The robot steers by turning the end of its water jet, 30° each way, with hard stops at 35°. You design that end piece.

The datum is the point where the upright pivot crosses the duct's axis. The duct's throat, 70 mm in diameter, ends 22 mm ahead of it. From there the duct opens as a cone, nowhere nearer than 41.3 mm to the datum, and ends 15 mm ahead. Behind is open water.

The pivot shaft comes from above and ends 6 mm below the datum. It is 5.94 mm in diameter, with a flat on the starboard side, 2.3 mm from its axis, up to 31 mm above the datum. An M3 thread crosses it at the datum, for a button-head screw 8 mm long. A wider head on the shaft starts 41.5 mm up. Thrust is 40 N, so the side load reaches 20 N. Sea water and weed; no play in the steering. 30 a year, no moulds.

To turn inside the duct's mouth at any angle, the front has to be part of a ball. Its radius is 40 mm, which leaves a little over 1 mm of gap when straight. That shape, with a vane inside, is one print in PA12 and would take several machined pieces.

The lip reaches 17 mm ahead of the pivot, and its 70.4 mm bore is just wider than the 70 mm throat, so its edge stays out of the jet when straight. Wall thickness grows from about 1 mm at the lip to over 4 mm near the rear edge, which lies 20 mm behind the pivot.

A vane, 10 mm thick with a rounded nose, spans the bore. It holds the shaft in the middle of the jet and helps to turn the flow. Its 6.4 mm socket has a flat to match the shaft's. The M3 screw draws the two flats together, which removes the play. Screw and key enter by a 6.2 mm hole in the starboard wall.

The model, in build123d:

```python
"""Steering nozzle. The duct's end swivels, and turns the whole jet. The vane across it takes the shaft, and guides the middle of the jet."""

import math
from build123d import *

UP = (Align.CENTER, Align.CENTER, Align.MIN)
CLEAR = {3: 3.4, 4: 4.5, 5: 5.5}  # ISO 273 medium
SHAFT_D = 6
SHAFT_FLAT = 2.3
NOZZLE_R, NOZZLE_L = 40, 20  # behind its pivot
NOZZLE_LIP = 17
NOZZLE_BORE = [(-NOZZLE_LIP, 35.2), (0, 37), (NOZZLE_L, 35.5)]
VANE_R, VANE_LEAD, VANE_T, VANE_SEAT = 37.6, 12, 10, 4.5  # across the nozzle
VANE_SOCKET, VANE_SHAFT_BELOW, KEY_HOLE = 36, 6, 6.2


def across(x, y, z, way=1):
    """A place whose Z points aft (1) or forward (-1)."""
    return Location((x, y, z), (0, 90 * way, 0))


def to_starboard(x, y, z):
    """A place whose Z points to starboard."""
    return Location((x, y, z), (-90, 0, 0))


with BuildPart() as vane:
    with BuildSketch():
        with BuildLine():
            nose = EllipticalCenterArc((0, 0), VANE_LEAD, VANE_T / 2, start_angle=90, arc_size=180)
            edge = Line((NOZZLE_L, -0.6), (NOZZLE_L, 0.6))
            TangentArc(nose @ 1, edge @ 0, tangent=(1, 0))
            TangentArc(nose @ 0, edge @ 1, tangent=(1, 0))
        make_face()
    extrude(amount=NOZZLE_R, both=True)
    with Locations(across(0, 0, 0)):  # its ends lie in the nozzle's wall
        Cylinder(VANE_R, 4 * NOZZLE_L, mode=Mode.INTERSECT)
with BuildPart() as nozzle:
    with BuildSketch():
        with BuildLine():
            ball = CenterArc((0, 0), NOZZLE_R, 90, math.degrees(math.asin(NOZZLE_LIP / NOZZLE_R)))
            bore = ThreePointArc(*NOZZLE_BORE)
            Line(ball @ 1, bore @ 0)
            Polyline(bore @ 1, (NOZZLE_L, NOZZLE_R - 1), (NOZZLE_L - 1, NOZZLE_R), ball @ 0)
        make_face()
    revolve(axis=Axis.X)
    add(vane.part)
    with Locations((0, 0, -VANE_SHAFT_BELOW - 1)):
        Cylinder(SHAFT_D / 2 + 0.2, 2 * NOZZLE_R, align=UP, mode=Mode.SUBTRACT)
        with Locations((0, SHAFT_FLAT, 0)):  # the socket's flat; the screw draws it onto the shaft's, so there is no backlash
            Box(SHAFT_D, VANE_SEAT - SHAFT_FLAT, VANE_SOCKET + 1, align=(Align.CENTER, Align.MIN, Align.MIN))
    with Locations(to_starboard(0, VANE_SEAT, 0)):  # the screw and its key come in through the starboard wall
        Hole(CLEAR[3] / 2, VANE_T)
        Cylinder(KEY_HOLE / 2, NOZZLE_R, align=UP, mode=Mode.SUBTRACT)

result = nozzle.part
```
